When a prosthetic finger bends at its knuckle, this strut bends the middle joint with it. Design it for the index and little fingers, at 2,000 a year. Positions are with the finger open, from the knuckle axis, x toward the middle joint and y toward the palm side.

- Pinned to the fixed knuckle at (3.6, -2.9) and to the fingertip segment at (31.6, 3.6), on 2 mm hardened pins.
- Works in slots 1.7 mm wide. Round the knuckle pivot, two 4.5 mm bushes stand 0.05 mm into the slot from either side and leave 1.6 mm.
- Must clear the 3 mm pivots at (0, 0) and (29, 0) while the knuckle turns through 90 degrees.
- When a knock folds the finger by 37 degrees, a link's eye of 2.2 mm radius comes down to (16.5, 4.6) in the moving segment. Keep clear of it.
- Pull: 330 N with the fingertip loaded.
- Sweat can reach it.

A pull of 330 N through a 1.7 mm slot calls for a thin, strong plate. It is stainless spring steel 301, 1.52 mm thick, which leaves 0.18 mm of play in the slots, and 0.08 mm between the knuckle's bushes, where the strut passes as the finger shuts. Laser cutting makes any outline at no extra cost, and the two eyes are then reamed to 2.03 mm to turn on their pins.

The outline is mostly a matter of clearance. One hollow near the root lets the strut pass the knuckle pivot as the finger shuts. A small hollow of 1.9 mm radius goes round the middle pivot. A long one of 9 mm radius on the palm side makes way for the link's eye when the finger folds.

The hollows push the strut's middle off the line of pull, so it also bends. The worst section lies about 8 mm short of the middle pivot, 3.3 mm wide and 0.7 mm off that line: 330 / (3.3 × 1.52) + 6 × 330 × 0.7 / (1.52 × 3.3²) = 150 MPa. Each pin bears with 330 / (2 × 1.52) = 109 MPa. Both are modest for spring steel.

The part in build123d (millimetres):

```python
"""Coupling strut short."""

import math
from typing import NamedTuple
from build123d import *

ADD = Mode.ADD
CUT = Mode.SUBTRACT


class Finger(NamedTuple):
    knuckle: tuple   # place in the hand
    fan: float       # spread toward the little finger
    roll: float      # lean, so that the fingers meet as they close
    proximal: float  # knuckle to middle joint
    middle: float    # middle joint to the fixed bend
    rest: float      # bend of the middle joint with the hand open
    tip: float       # fixed bend to fingertip
    facet: tuple     # reach of its face on the chassis, to either side


FINGERS = {
    "index": Finger((-25.7, -83.0, 19.0), -2.5, 5, 29, 23.0, 11, 18.5, (-14.0, 8.6)),
    "middle": Finger((-7.6, -84.5, 13.0), 1.0, 0, 36, 23.0, 19, 18.5, (-9.5, 9.5)),
    "ring": Finger((10.6, -82.7, 13.0), 4.5, -3, 32, 20.0, 17, 19.0, (-8.8, 9.0)),
    "little": Finger((27.7, -77.7, 15.5), 9.5, -5, 29, 12.5, 7, 18.0, (-8.6, 14.0)),
}
PIN_D = 2.0
STRUT_ROOT, STRUT_EYE, STRUT_T = (3.6, -2.9), (2.6, 3.6), 1.52  # from the knuckle, from the middle joint
STRUT_HOLLOW = (19.5, 11.0, -9.0)  # clears the link's eye when a knock folds the finger


def polar(r, angle, about=(0, 0)):
    return about[0] + r * math.cos(math.radians(angle)), about[1] + r * math.sin(math.radians(angle))


def joined(arcs):
    """A face from corners (start, middle, end), each an arc or a point, with straight lines between them."""
    edges = []
    for (a, m, b), (following, _, _) in zip(arcs, arcs[1:] + arcs[:1]):
        if (a - b).length > 1e-6:
            edges.append(Edge.make_three_point_arc(a, m, b))
        if (following - b).length > 1e-6:
            edges.append(Edge.make_line(b, following))
    return Face(Wire(edges))


def belt(circles):
    """The outline of a belt laid anticlockwise round circles (x, y, radius); a negative radius is a hollow."""
    normals = []
    for (x0, y0, r0), (x1, y1, r1) in zip(circles, circles[1:] + circles[:1]):
        normals.append(math.degrees(math.atan2(y1 - y0, x1 - x0) - math.acos((r0 - r1) / math.hypot(x1 - x0, y1 - y0))))
    arcs = []
    for k, (x, y, r) in enumerate(circles):
        sweep = (normals[k] - normals[k - 1]) % 360 - (360 if r < 0 else 0)
        arcs.append(tuple(Vector(*polar(r, normals[k - 1] + sweep * t, (x, y))) for t in (0, 0.5, 1)))
    return joined(arcs)


def along_z(sketch, z0, z1, mode=ADD):
    """Extrudes a sketch drawn in (x, y)."""
    extrude(Plane.XY.offset(z0) * sketch, amount=z1 - z0, dir=(0, 0, 1), mode=mode)


def turn(profile, at=(0, 0, 0), way=(0, 0, 1), mode=ADD):
    """Revolves a profile of (radius, length) about the line from at along way."""
    plane = Plane(at, z_dir=way)
    face = Face(Wire.make_polygon([plane.from_local_coords((r, 0, z)) for r, z in profile]))
    revolve(face, Axis(at, way), mode=mode)


def bore(d, at, way, depth, mouth=0.0):
    """A hole from at along way; mouth is the diameter of its 90 degree countersink."""
    lead_in = [(mouth / 2, 0), (d / 2, (mouth - d) / 2)] if mouth else [(d / 2, 0)]
    turn([(0, 0), *lead_in, (d / 2, depth), (0, depth)], at, way, CUT)


def strut_outline(length):
    return belt([(*STRUT_ROOT, 2.2), (15, -22.5, -20.0), (length - 7, 4.0, 5.0), (length, 0, -1.9), (length + STRUT_EYE[0], STRUT_EYE[1], 2.3),
                 (length, 1.5, 4.1), STRUT_HOLLOW, (5.6, 2.5, -3.55)])


def flat_strut(outline, holes, d):
    with BuildPart() as strut:
        along_z(outline, 0, STRUT_T)
        for x, y in holes:
            bore(d, (x, y, 0), (0, 0, 1), STRUT_T)
    return strut.part


def strut_holes(length):
    return [STRUT_ROOT, (length + STRUT_EYE[0], STRUT_EYE[1])]


length = FINGERS["index"].proximal

result = flat_strut(strut_outline(length), strut_holes(length), PIN_D + 0.03)
```
